Eight of these give a fan heater's 1200 W to the air, so each must pass on 150 W to about 9 m³/h that is blown upward through it. Each fills the gap between the flat side of a hot tube, near 170 °C, and a parallel plate 8.2 mm away, with 0.1 mm of adhesive on either side; both faces are 20 mm high, and the frames round the pack leave 84 mm of length. The air enters at 0 to 60 °C, and the yearly need is 160,000.

To get 150 W into a small airflow takes a lot of surface in little space. I fold it from 0.2 mm aluminium strip, a continuous process that suits 160,000 a year and wastes no metal.

The strip is 8 mm deep and 20 mm high, and its channels run upward with the air. There are 56 fins at 1.5 mm pitch, 82.7 mm long in all, with 1.3 mm of air between them. They offer 56 x 2 x 8 x 20 = 17,900 mm², over ten times the tube face that they stand on. At twice the pitch half of that would be lost.

The folds are square. Their flat crests give the adhesive a broad seat on tube and plate, where round crests would touch only along lines.

The thin metal still conducts well enough. Each fin carries 150 / 56 = 2.7 W, and over its 8 mm the drop is about 2.7 x 0.008 / (2 x 170 x 0.2 x 20 x 10⁻⁶) = 16 K.

The part in build123d (millimetres):

```python
"""Fin strip. The folds are square. It is drawn lying down: the channels, upright in the heater, run along Y, and the tube's side is at Z = 0"""

from contextlib import contextmanager
from build123d import *

FRONT = Plane.XZ
TUBE_H = 20
FIN_T = 0.2
FIN_H = 8
FIN_PITCH = 1.5
FINS = 56


@contextmanager
def pad(start, end, draft=0, on=Plane.XY, blend=0, mode=Mode.ADD):
    """Sketch and extrude from one level of a plane to another; draft narrows it on the way, blend rounds its far edges."""
    with BuildSketch(mode=Mode.PRIVATE) as sketch:
        yield
    faces = [face if face.normal_at().Z > 0 else -face for face in sketch.sketch.faces()]
    solid = extrude(faces, abs(end - start), taper=draft, mode=Mode.PRIVATE)
    if blend:
        solid = solid.fillet(blend, solid.edges().group_by(Axis.Z)[-1])
    add(on.offset(start).location * (solid if end > start else solid.mirror(Plane.XY)), mode=mode)


def bars(width, low, high, *xs):
    with Locations(*[(x, (low + high) / 2) for x in xs]):
        Rectangle(width, high - low)


with BuildPart() as strip:
    with pad(0, -TUBE_H, on=FRONT):
        bars(FIN_T, 0, FIN_H, *[k * FIN_PITCH for k in range(FINS)])
        bars(FIN_PITCH, FIN_H - FIN_T, FIN_H, *[(k + 0.5) * FIN_PITCH for k in range(0, FINS - 1, 2)])
        bars(FIN_PITCH, 0, FIN_T, *[(k + 0.5) * FIN_PITCH for k in range(1, FINS - 1, 2)])

result = strip.part
```
